- Shapes the water of a fire nozzle: pushed forward it must give a straight jet, drawn back a fog of at least 100°.
- It slides on a barrel whose tip is the datum. The barrel's land is 73.8 across and reaches 105 back from the tip. A greased O-ring in it lies 66 to 70 back and must stay covered.
- Water leaves all round between the tip and a 62 mm disc just ahead of it.
- An actuator, 66 mm off the axis, moves the sleeve by 25 mm with 400 N, through a plate on the sleeve's rear end. That end lies 95 behind the tip when forward and 120 when back.
- The plate has four holes for M3 screws on an 81 circle, at 20, 140, 220 and 340° from the actuator.
- It may strike door frames and rubble.
- Quantity: 100 a year.

Two jobs meet at the front end, so I start there. The sleeve is 125 mm long. Forward, it reaches 30 mm past the tip, and its plain 74 mm bore gathers the water. Drawn back, a 120° cone in its mouth begins exactly at the tip and lets the water spread.

The cone is 5 mm deep and opens to 91.3 mm. The front therefore swells to 96 mm, which leaves a rim and takes the knocks. Behind it 88 mm is enough: the 7 mm wall holds the M3 threads on their 81 mm circle with 2 mm of metal on either side.

It is turned from 6061 tube, hard anodised so that the bore slides on the land without wearing, and painted outside. The rear of the bore has a 1.2 mm chamfer, which leads it over the O-ring. At least 95 mm of the sleeve stays on the land, so the off-centre push does not jam it.

The part in CadQuery (millimetres):

```python
"""Sleeve. Forward, its bore gathers the water into a straight jet; drawn back, its cone begins at the barrel's tip and spreads a fog.

z = 0 is the sleeve's rear end, and z runs forward: the barrel's tip lies at z = 95 when the sleeve is forward, and at 120 when it is back. The actuator lies toward +x."""

import math
import cadquery as cq

PITCH = {3: 0.5, 4: 0.7, 5: 0.8, 6: 1, 8: 1.25, 10: 1.5, 12: 1.75, 16: 2, 20: 2.5}  # ISO metric coarse
HEAD_D = 74
SLEEVE_L = 125
SLEEVE_D = 88
BUMPER_D = 96
SLEEVE_PCD = 81
FOG_ANGLE, FOG_CONE_L = 120, 5
YOKE_HOLES = (20, 140, 220, 340)


def polar(r, degrees):
    return (r * math.cos(math.radians(degrees)), r * math.sin(math.radians(degrees)))


def tap(body, points, m, depth):
    """Blind tapped holes, up from z = 0: the thread, and the tapping drill three pitches deeper."""
    thread = cq.Workplane("XY").pushPoints(points).circle(m / 2).extrude(depth)
    drill = cq.Workplane("XY").pushPoints(points).circle((m - PITCH[m]) / 2).extrude(depth + 3 * PITCH[m])
    return body.cut(thread).cut(drill)


mouth = HEAD_D + 2 * FOG_CONE_L * math.tan(math.radians(FOG_ANGLE / 2))
sleeve = (
    cq.Workplane("XZ")
    .polyline([
        (HEAD_D / 2, 1.2),
        (HEAD_D / 2 + 1.2, 0),
        (SLEEVE_D / 2 - 0.5, 0),
        (SLEEVE_D / 2, 0.5),
        (SLEEVE_D / 2, SLEEVE_L - 34),
        (BUMPER_D / 2, SLEEVE_L - 24),
        (BUMPER_D / 2, SLEEVE_L - 1.2),
        (BUMPER_D / 2 - 1.2, SLEEVE_L),
        (mouth / 2, SLEEVE_L),
        (HEAD_D / 2, SLEEVE_L - FOG_CONE_L),
    ])
    .close()
    .revolve(360, (0, 0, 0), (0, 1, 0))
)
sleeve = tap(sleeve, [polar(SLEEVE_PCD / 2, a) for a in YOKE_HOLES], 3, 8)

result = sleeve
```
